The rams beside the mast push up on lugs that sit well below the moving mast's head. Design the link that takes the push from lug to head, one each side, 80 a year.

Heights run down from the head's underside; sideways distances are from the truck's middle. The lug's top lies 200 mm down. It is 80 mm long fore and aft and reaches from 304 to 366 mm out. The ram pushes at 335 mm, centred along the lug, with 14.8 kN at rated load and 18.7 kN at the relief valve. Both joints are welded.

When the mast comes down, the link passes a fixed rail whose outer face is at 300 mm. A cable pulley with its near face at 366 mm hangs on the right-hand link, seen from the forks, by one M8 screw, 107 mm down and 22 mm ahead of the ram. Make both links alike. Indoor use.

The ram pushes beside the link and not through it, so bending decides the thickness. A 20 mm plate from 304 to 324 mm out clears the passing rail by 4 mm and puts its middle 21 mm from the ram's axis.

At its weakest section, across the M8 hole, 72 × 20 mm remain. Rated load gives 14.8 kN / 1,440 mm² = 10 MPa of compression. Bending adds 14.8 kN × 21 mm / 4,800 mm³ = 65 MPa. The 75 MPa in all suits welded S355, and the relief valve's load brings it to about 95 MPa. A 15 mm plate would nearly double these figures.

It is laser cut as a plain rectangle, 80 × 200 mm, as wide as the lug so that the weld runs along its full length. The M8 thread goes right through the 20 mm. Cut in both links, it keeps them one part.

The lower edge is bevelled for its welds, 8 mm at 45° on both faces. Link and lug are flush at 304 mm, where no fillet fits, and bending pulls that side open with 58 − 9 = 49 MPa over the full 80 mm. A square edge would leave that side unwelded. The welds fill the bevels, with no fillet on the lug. The 4 mm between them stays unwelded, which makes the pull 59 − 12 = 47 MPa. Bevelling both faces keeps the two links alike. The inner weld is then ground flush, to keep the 4 mm to the rail.

The part in build123d (millimetres):

```python
"""Hanger: the link from a ram's lug up to the mast's head.

z runs up, and the head's underside is at z = 3215. x = 0 is the ram's axis, with the forks toward -x, and y = 0 is the middle of the plate's thickness.
"""

from build123d import *

RAIL_X = -67
INNER_Z = (295, 3195)
CAP_T = 20
HEAD_Z = INNER_Z[1] + CAP_T
HANGER_T = 20
ROD_TOP = 2990
LUG = (80, 62, 25)
PULLEY_AT = (-89, 3108)
BEVEL = 8  # at 45 degrees, for the welds to the lug


def span(u0, u1, v0, v1, r=0, mode=Mode.ADD):
    """A rectangle by its edges."""
    with Locations(((u0 + u1) / 2, (v0 + v1) / 2)):
        if r:
            RectangleRounded(abs(u1 - u0), abs(v1 - v0), r, mode=mode)
        else:
            Rectangle(abs(u1 - u0), abs(v1 - v0), mode=mode)


def holes(d, places):
    with Locations(*places):
        Circle(d / 2, mode=Mode.SUBTRACT)


with BuildPart() as plate:
    with BuildSketch(Plane.XZ):
        span(-LUG[0] / 2, LUG[0] / 2, ROD_TOP + LUG[2], HEAD_Z)
        holes(8, [(PULLEY_AT[0] - RAIL_X, PULLEY_AT[1])])
    extrude(amount=HANGER_T / 2, both=True)
    chamfer(plate.edges().group_by(Axis.Z)[0].filter_by(Axis.X), BEVEL)

result = plate.part
```
